- Job: stop a disc launcher's wheel hub from creeping up its shaft towards the upper bearing.
- The shaft is a 12.7 mm hexagon, 14.66 mm over its corners, and turns at up to 7,100 rpm.
- Taking the hub's flat top as zero, the upper bearing's inner ring begins at 71.4 mm. That ring is 18 mm outside; the ring around it stands still.
- The stack needs about 0.3 mm of end play, so that closing the cover never loads the bearings.
- Wheel screws stand round the hub and leave a free circle of 39 mm.
- The part is slipped on and off by hand at every tyre change.
- It turns with the shaft and carries no torque. Quantity: two, one season.

A loose tube over the shaft is enough, since it carries only end thrust. It is turned from 6061-T6 bar, drilled, parted off and faced, because the length is the size that matters.

At 71.13 mm it leaves 0.3 mm below the bearing. The outside is 18 mm, equal to the inner ring, so it cannot rub on the ring that stands still.

The bore is round, 14.8 mm, which passes over the hexagon's corners with 0.14 mm to spare. A hexagon bore would need broaching over 71 mm and would drive nothing. The small clearance also matters for balance: the tube weighs about 16 g and can sit 0.07 mm off centre, which at 7,100 rpm makes only 0.6 N.

That leaves a 1.6 mm wall, stiff enough to part off and face cleanly. The outer edges are chamfered by 0.3 mm for handling.

The model, in build123d:

```python
"""Upper shaft spacer."""

from collections import namedtuple
from build123d import *

Chain = namedtuple("Chain", "pitch bush inside plate height tooth")
CHAIN_25 = Chain(6.35, 3.3, 3.18, 0.76, 5.9, 2.8)  # ANSI 25
INNER_RING_D = 18
FLANGE_T = 1.57
SLEEVE_EDGE = 0.3
LAUNCH_CHAIN_Z = 117
LAUNCH_WHEEL_Z = 140
LAUNCH_HUB = {"flange": 8, "pilot": 7}
LAUNCH_HUB["collar"] = LAUNCH_WHEEL_Z - LAUNCH_HUB["flange"] - LAUNCH_CHAIN_Z - CHAIN_25.tooth / 2  # it stands on the sprocket
SHAFT_SPACER_BORE = 14.8
SHAFT_PLAY = 0.3
BOX_HIGH = 220
UP = (Align.CENTER, Align.CENTER, Align.MIN)
outside = INNER_RING_D
bore = SHAFT_SPACER_BORE
length = BOX_HIGH - FLANGE_T - SHAFT_PLAY - LAUNCH_WHEEL_Z - LAUNCH_HUB["pilot"]
edge = SLEEVE_EDGE

with BuildPart() as part:
    Cylinder(outside / 2, length, align=UP)
    chamfer(part.edges().filter_by(GeomType.CIRCLE), edge)
    Hole(bore / 2)

result = part.part
```
